- Joins a combat robot's spike arm to its hinge.
- Datum: the axis of the 12 mm hinge pin; distances run toward the arm's point.
- Three fixed lugs carry the pin. The middle one is 16 mm thick and reaches 15 mm ahead of the axis. The outer ones have inner faces 54 mm from the middle. Their base lies 19 mm behind the axis.
- Two flanged bushes run on the pin: 14 mm outside, 11 mm deep, with 1 mm flanges facing the outer lugs.
- The arm is a 25 mm square tube with 4 mm walls, starting at 60 mm. A square sleeve, 26 mm inside, covers the joint from 46 to 80 mm. Both are joined to the yoke for good, and the whole arm is then quenched in oil. No hollow may stay sealed.
- Loads at 415 mm: 2.5 kN sideways, or 10 kN along the arm.
- One a year.

The sideways blow tries to twist the arm off its pin, so the bushes belong as far apart as the lugs allow. The ears reach 52.7 mm each side, which leaves 0.3 mm beyond each bush flange. An 18 mm slot, ending 22 mm ahead of the pin's axis, clears the middle lug.

From the ears the outline narrows to a 24 x 25 mm stub that fits inside the sleeve and meets the tube. At the sleeve's edge the blow gives 2,500 x 369 = 923 N m. On about 2,400 mm3 that is 385 MPa, too much for structural steel. The yoke is therefore milled from annealed 42CrMo4 plate and hardened with the arm. Tempered to 30 HRC, it yields at about 700 MPa. Radii of 6.5 mm ease the neck and the slot's corners.

A 6 mm hole along the stub vents the tube, and a 3 mm cross hole vents the sleeve. The back edges are rounded to 12 mm, so the ears swing clear of the base. The bush seats are ground last, in line, after any distortion.

CAD program (OpenSCAD, mm):

```openscad
// Yoke.

$fn = 96;

LEAD_IN = 0.5;
BUSH_D = 14;
YOKE_T = 25;
YOKE_HALF = 52.7;
YOKE_R = 12;
YOKE_SLOT = 18;
YOKE_SLOT_END = 22;
YOKE_FILLET = 6.5;
YOKE_SHOULDER = 12;  // where each ear's slope begins
YOKE_NECK = 42;      // and ends
// through the yoke's stub, so that no hollow is shut in the furnace and the quench oil drains
TUBE_VENT_D = 6;
SLEEVE_VENT_D = 3;
TUBE_FROM = 60;
SLEEVE_FROM = 46;
STUB_W = 24;
SIDES = [-1, 1];
eps = 0.01;

// Seen from above; the side profile trims the back of the ears.
module yoke_outline() {
    back = -YOKE_T / 2 - eps;
    half = [
        [back, YOKE_SLOT / 2],
        [back, YOKE_HALF],
        [YOKE_SHOULDER, YOKE_HALF],
        [YOKE_NECK, STUB_W / 2],
        [TUBE_FROM, STUB_W / 2]
    ];
    // rounds the inner corners: the slot's end and the necks
    offset(r = -YOKE_FILLET) offset(delta = YOKE_FILLET)
        polygon(concat(
            [[YOKE_SLOT_END, YOKE_SLOT / 2], [YOKE_SLOT_END, -YOKE_SLOT / 2]],
            [for (p = half) [p[0], -p[1]]],
            [for (i = [len(half) - 1 : -1 : 0]) half[i]]
        ));
}

// Seen along the bush holes, with the ears' backs rounded.
module side_profile() {
    hull() {
        for (s = SIDES)
            translate([YOKE_R - YOKE_T / 2, s * (YOKE_T / 2 - YOKE_R)])
                circle(r = YOKE_R);
        translate([0, -YOKE_T / 2])
            square([TUBE_FROM + 1, YOKE_T]);
    }
}

module yoke_hole() {
    rotate([90, 0, 0])
        cylinder(d = BUSH_D, h = 2 * YOKE_HALF + 2, center = true);
}

module yoke_lead_ins() {
    for (s = SIDES)
        rotate([-90 * s, 0, 0])
            translate([0, 0, YOKE_HALF - LEAD_IN - eps])
                cylinder(r1 = BUSH_D / 2 - eps, r2 = BUSH_D / 2 + LEAD_IN + eps, h = LEAD_IN + 2 * eps);
}

module yoke_vents() {
    translate([YOKE_SLOT_END - 1, 0, 0])
        rotate([0, 90, 0])
            cylinder(d = TUBE_VENT_D, h = TUBE_FROM - YOKE_SLOT_END + 1 + eps);
    // from the top into the tube's vent
    translate([(SLEEVE_FROM + TUBE_FROM) / 2, 0, 0])
        cylinder(d = SLEEVE_VENT_D, h = YOKE_T / 2 + eps);
}

module yoke() {
    difference() {
        intersection() {
            linear_extrude(height = YOKE_T + 2, center = true)
                yoke_outline();
            rotate([90, 0, 0])
                linear_extrude(height = 2 * YOKE_HALF + 2, center = true)
                    side_profile();
        }
        yoke_hole();
        yoke_lead_ins();
        yoke_vents();
    }
}

yoke();
```
